A bevel pinion on a gearmotor's 12 mm shaft needs a bearing of its own, to relieve the gearhead of tooth forces. Design the holder for that bearing, a 12 x 24 x 6 mm sealed one. It mounts on the front of an 8 mm bracket with a 25 mm bore; the motor's own 2.5 mm pilot enters that bore from behind. Four M4 motor screws on a 35 mm circle, at 45°, come through from the pinion's side. The bearing's front face must stand 16.5 mm from the motor's face. At the peak, 550 N acts across the shaft 16 mm in front of the bearing's middle, with 60 N of thrust towards the motor. A pulley rim turns 18 mm from the shaft's axis on one side. Four are needed a year.

The bracket takes 8 of the 16.5 mm, so the housing is 8.5 mm long. It is turned from 6061-T6 bar. A 3 mm spigot centres it in the bracket's 25 mm bore, and with the motor's 2.5 mm pilot that uses 5.5 of the 8 mm.

The bearing seat is 23.99 mm and 6 mm deep. Behind it the bore narrows to 21 mm, and this shoulder takes the thrust. Because the pinion overhangs, the bearing may see twice the tooth force: 1,100 / (24 x 6) = 7.6 MPa on the seat.

The four motor screws also clamp the housing, so it needs no fixings of its own. A 44 mm outside diameter leaves 2.25 mm of metal outside their holes. A flat milled 17 mm from the axis clears the pulley rim by 1 mm.

The part in OpenSCAD (millimetres):

```openscad
// Pinion housing. Z = 0 is the bearing's front face, 16.5 mm from the motor's face, and Z points to the motor; the pulley rim lies on +X.

$fn = 96;
eps = 0.01;

CLEAR_M4 = 4.5;
BEARING_6901 = [12, 24, 6];  // bore, outside diameter, width
PILOT_PLAY = 0.04;
LEAD_IN = 0.4;  // chamfer at the mouth of a seat
WHEELBASE = 360;
MEMBER = 8;  // the bracket's thickness
BRACKET_X = -112;
PINION_END = 55;
PINION_SHIM = [12, 18, 0.5];
TRACK_MOTOR_PILOT = 25;
TRACK_MOTOR_SCREWS = [4, 17.5, 10, 45];  // thread, radius, depth, start angle
TRACK_MOTOR_FACE = WHEELBASE / 2 + BRACKET_X + MEMBER / 2;  // from the axis of the bevel wheel that the pinion drives
PINION_BEARING = PINION_END + PINION_SHIM[2];
PINION_HOUSING_D = 44;
PINION_HOUSING_FLAT = 17;
PINION_HOUSING_BORE = 21;
PINION_HOUSING_SPIGOT = 3;
PINION_PRESS = 0.01;
PINION_HOUSING_LENGTH = TRACK_MOTOR_FACE - MEMBER - PINION_BEARING;
PINION_HOUSING_CHAMFER = 0.3;

// The (radius, z) outline of the turned section, with its chamfers.
module housing_section() {
    seat = (BEARING_6901[1] - PINION_PRESS) / 2;
    rim = PINION_HOUSING_D / 2;
    spigot = (TRACK_MOTOR_PILOT - PILOT_PLAY) / 2;
    bore = PINION_HOUSING_BORE / 2;
    top = PINION_HOUSING_LENGTH + PINION_HOUSING_SPIGOT;
    c = PINION_HOUSING_CHAMFER;

    polygon([
        [seat, LEAD_IN], [seat + LEAD_IN, 0],
        [rim - c, 0], [rim, c],
        [rim, PINION_HOUSING_LENGTH - c], [rim - c, PINION_HOUSING_LENGTH],
        [spigot, PINION_HOUSING_LENGTH],
        [spigot, top - LEAD_IN], [spigot - LEAD_IN, top],
        [bore, top],
        [bore, BEARING_6901[2]],
        [seat, BEARING_6901[2]]
    ]);
}

module motor_holes() {
    for (k = [0 : 3])
        rotate([0, 0, TRACK_MOTOR_SCREWS[3] + 90 * k])
            translate([TRACK_MOTOR_SCREWS[1], 0, -eps])
                cylinder(d = CLEAR_M4, h = PINION_HOUSING_LENGTH + 2 * eps);
}

module housing() {
    difference() {
        rotate_extrude($fn = 192) housing_section();
        // clears the main pulley
        translate([PINION_HOUSING_FLAT, -PINION_HOUSING_D / 2, -PINION_HOUSING_D / 2])
            cube(PINION_HOUSING_D);
        motor_holes();
    }
}

housing();
```
